A wheel with 206 equally spaced cuvette places turns at up to 240°/s, and a single light barrier has to count the places and find home. The piece that it reads is screwed under the wheel's belt pulley. From the axis, the pulley has a hub 50 mm in diameter that passes through the piece, and three M3 holes at radius 36. The barrier's slot is 5 mm wide, opens at radius 102.5 and ends at radius 110. One is needed for each machine, 500 a year, in a dry space under a base plate.

Every place gets a slot of its own, so the count needs no interpolation. The 206 slots are 5 x 1.5 mm at radius 104, where the pitch is 3.17 mm; about 1.6 mm of metal remains between them at their inner ends, and 1.1 mm beside the wide one. One slot is 2.4 mm wide. At steady speed it stays light longer than the rest, and that marks home without a second barrier.

So fine a pattern suits a laser and thin sheet: stainless steel 304, 0.8 mm, which needs no coating that could narrow the slots. The outer radius of 108 mm leaves a closed rim of 1.5 mm outside the slots and 2 mm to the end of the barrier's slot.

The 52 mm bore passes the hub. Six holes of 44 mm take out weight between the screws and the slots.

CAD program (CadQuery, mm):

```python
"""Reaction code disc."""

import math
import cadquery as cq

CUVETTES = 206
CODE_R = 108
CLEAR = {2: 2.4, 2.5: 2.9, 3: 3.4, 4: 4.5, 5: 5.5, 6: 6.6, 8: 9}


def polar(r, angle, centre=(0, 0)):
    return (centre[0] + r * math.cos(math.radians(angle)), centre[1] + r * math.sin(math.radians(angle)))


def ring(r, count, start=0, centre=(0, 0)):
    return [polar(r, start + 360 * k / count, centre) for k in range(count)]


CODE_BOLTS = ring(36, 3)


def make_code_disc(count):
    return (
        cq.Workplane("XY")
        .circle(CODE_R)
        .circle(26)
        .polarArray(CODE_R - 4, 180, 360, count)
        .rect(5, 1.5)
        .polarArray(70, 0, 360, 6)
        .circle(22)
        .pushPoints(CODE_BOLTS)
        .circle(CLEAR[3] / 2)
        .extrude(0.8)
        .cut(cq.Workplane("XY").center(4 - CODE_R, 0).rect(5, 2.4).extrude(0.8))  # the wide slot marks home
    )


result = make_code_disc(CUVETTES)
```
